Two of these link a tilting phone plate to a fixed arm on a hand controller.

- Datum: the hinge axis. x runs up the plate, y out of its back towards the phone.
- An M4 screw on the axis squeezes both cheeks onto the arm through 0.8 mm nylon washers, 9 mm across. The friction must hold, and slips at about 0.5 N m for the pair.
- The arm's eye is 15 mm in diameter and 9 mm wide, and the controller's top is 20 mm from the axis.
- The plate's back is at y 2 and begins at x 14. It has screw bosses for 2.9 mm self-tapping screws, 13 mm long, at x 23 and 31, in two rows 22.1 mm apart.
- In line with each row, a 2 mm wire brace ends at x 9, coming from below along y up to y 0.
- The phone weighs up to 0.3 kg, centred at x 54, and lies across the plate, up to 172 mm long. Only one jaw slides, so the phone's far end is up to 101 mm off the middle between the cheeks. The plate with its jaws adds about 0.17 kg, centred there too.
- Used in rain. 2,000 a year, ideally one version for left and right.

The moment of phone, plate and jaws is 0.47 x 9.81 x 0.054 = 0.25 N m, half the 0.5 N m at which the hinge slips. So a push on the middle of the phone loads each cheek with 0.25 N m at most. A push on its end also twists the plate, which the slip does not limit: 9.3 N there, 101 mm off the middle, makes 0.94 N m, or 43 N up on one cheek and down on the other. What matters more is that the clamped cheeks do not creep, which rules out plastic. The nylon washers still settle a little, so the screw is tightened again if the plate starts to sag. I mill them from 6061.

The profile is a 15 mm knuckle like the arm's eye, running into a 6.5 mm thick tongue that lies flat on the plate's back and ends at x 36. All holes sit in the middle of the 11.5 mm width, so one part serves both sides.

At a screw hole, 8.1 x 6.5 mm of metal remains, and 250 N mm gives about 4 MPa. The push on the phone's end adds 43 x 23 = 990 N mm at the first hole, and the 1,240 N mm together give about 22 MPa, even without the braces. 6061-T6 yields at about 275 MPa. The screws pass the tongue and have 6.5 mm left for the bosses.

The hinge hole is 4.1 mm, close on the M4 screw so the plate does not rattle. The brace gets a blind 2.1 mm hole from below that stops at the hinge's level.

CAD program (FreeCAD, mm):

```python
"""Hinge cheek."""

import FreeCAD as App
import Part
from FreeCAD import Vector

CLEAR = {2.5: 2.8, 3: 3.4, 4: 4.5, 5: 5.5, 6: 6.6}
KNUCKLE_D = 15
CHEEK_W = 11.5
HOLDER_UNDER = 2
STAY_D = 2
STAY_ROOT = (9, -9, 0)
CHEEK_SCREWS = (23, 31)


def drilled(at, along, d, depth):
    """A drilled hole, with the cone that the drill's tip leaves."""
    bore = Part.makeCylinder(d / 2, depth, at, along)
    tip = Part.makeCone(d / 2, 0, 0.3 * d, at + along * depth, along)
    return bore.fuse(tip)


KNUCKLE_R = KNUCKLE_D / 2
HINGE_HOLE = 4.1
CHEEK_T, CHEEK_END = 6.5, CHEEK_SCREWS[1] + 5
CHEEK_OUTLINE = [
    Part.Arc(Vector(6, 4.5, 0), Vector(-KNUCKLE_R, 0, 0), Vector(0, -KNUCKLE_R, 0)).toShape(),
    *Part.makePolygon([
        Vector(0, -KNUCKLE_R, 0),
        Vector(14, HOLDER_UNDER - CHEEK_T, 0),
        Vector(CHEEK_END, HOLDER_UNDER - CHEEK_T, 0),
        Vector(CHEEK_END, HOLDER_UNDER, 0),
        Vector(11, HOLDER_UNDER, 0),
    ]).Edges,
    # radius 6.25, tangent to the knuckle and to the flat
    Part.Arc(Vector(11, HOLDER_UNDER, 0), Vector(7.25, 3.25, 0), Vector(6, 4.5, 0)).toShape(),
]
CHEEK_HOLES = [drilled(Vector(x, HOLDER_UNDER - CHEEK_T, CHEEK_W / 2), Vector(0, 1, 0), CLEAR[3], CHEEK_T + 1) for x in CHEEK_SCREWS]
CHEEK_HOLES += [drilled(Vector(STAY_ROOT[0], -KNUCKLE_R, CHEEK_W / 2), Vector(0, 1, 0), STAY_D + 0.1, KNUCKLE_R + STAY_ROOT[2])]

part = Part.Face(Part.Wire(CHEEK_OUTLINE)).extrude(Vector(0, 0, CHEEK_W))
part = part.cut(Part.makeCylinder(HINGE_HOLE / 2, CHEEK_W))
for hole in CHEEK_HOLES:
    part = part.cut(hole)

result = part.removeSplitter()
Part.show(result)
```
